- A contact on the back of a round robot, which reverses against a dock's spring pin to charge.
- Datum: the drum's vertical axis and the bar's own mid-height.
- Mount: a flat insulating board, 8 mm thick, its outer face 236 mm from the axis. M4 screws come through it from inside, 30 mm to each side of the middle, and reach about 8 mm beyond it.
- Skin: outside radius 250 mm, with a round-ended slot of 98 × 12 mm through which the bar shows. The bar must stand at least 3 mm proud all along.
- Pin: arrives up to 35 mm to either side and 3 mm high or low, and presses with 10 N.
- Current: 5 A at up to 29.7 V, led in at one of the screws.
- Touched by hands and cleaning cloths.
- 1,000 a year.

The bar has to carry 5 A, take threads and survive daily rubbing. Brass does the first two and mills cleanly; nickel plating gives the contact face a harder, tarnish-resistant skin.

Its outline is 97 × 11 mm with round ends, which leaves 0.5 mm all round in the slot. The straight part reaches 43 mm to each side, beyond the pin's 35 mm. The face is crowned to a radius of 254 mm about the drum's axis, so it stands 4 mm proud up to its rounded edges; a flat face would jut out at its ends or sink in at the middle. Edges rounded to 1.5 mm let a pin slide on and still leave 4 mm of crown above and below the middle.

The back is flat, 18 mm behind the crown. Two M4 threads, 9.5 mm deep, enter from there. Some 2.7 mm of brass stays beyond the drill's point, so no hole shows outside.

The model, in build123d:

```python
"""Charging bar. Its back lies at z = 0; the crown is concentric with the drum."""

import math
from build123d import *

BUTTON_D = 19
OUTLET_D = 16
BAR_L = 97
BAR_H = 11
BAR_R = 254
BAR_EDGE = 1.5
BAR_BACK, BAR_SCREW_X, BAR_THREAD, BAR_DRILL = 236, 30, 9.5, 12.5
PITCH = {3: 0.5, 4: 0.7, 5: 0.8, 6: 1, 8: 1.25, OUTLET_D: 1.5, BUTTON_D: 1}
CUT = Mode.SUBTRACT
FLIP = Rot(180, 0, 0)


def tan(degrees):
    return math.tan(math.radians(degrees))


def turned(*outline):
    """A half section (radius, z), to be revolved about z."""
    with BuildSketch(Plane.XZ) as section:
        Polygon(*outline, align=None)
    return section.sketch


def blind_thread(thread, length, drilled):
    """A tapped hole down from z = 0, and the core hole beyond it with the drill's point."""
    core = (thread - PITCH[thread]) / 2
    with BuildPart() as hole:
        revolve(turned((0, 0), (thread / 2, 0), (thread / 2, -length), (core, -length), (core, -drilled), (0, -drilled - core * tan(31))), Axis.Z)
    return hole.part


hole = blind_thread(4, BAR_THREAD, BAR_DRILL)
with BuildPart() as bar:
    with BuildSketch():
        SlotOverall(BAR_L, BAR_H)
    extrude(amount=BAR_R - BAR_BACK + 1)
    with Locations((0, 0, -BAR_BACK)):
        Cylinder(BAR_R, 2 * BAR_H, rotation=(90, 0, 0), mode=Mode.INTERSECT)
    fillet(bar.faces().sort_by(Axis.Z)[-1].edges(), BAR_EDGE)
    with Locations(*[Pos(side * BAR_SCREW_X, 0) * FLIP for side in (-1, 1)]):
        add(hole, mode=CUT)

result = bar.part
```
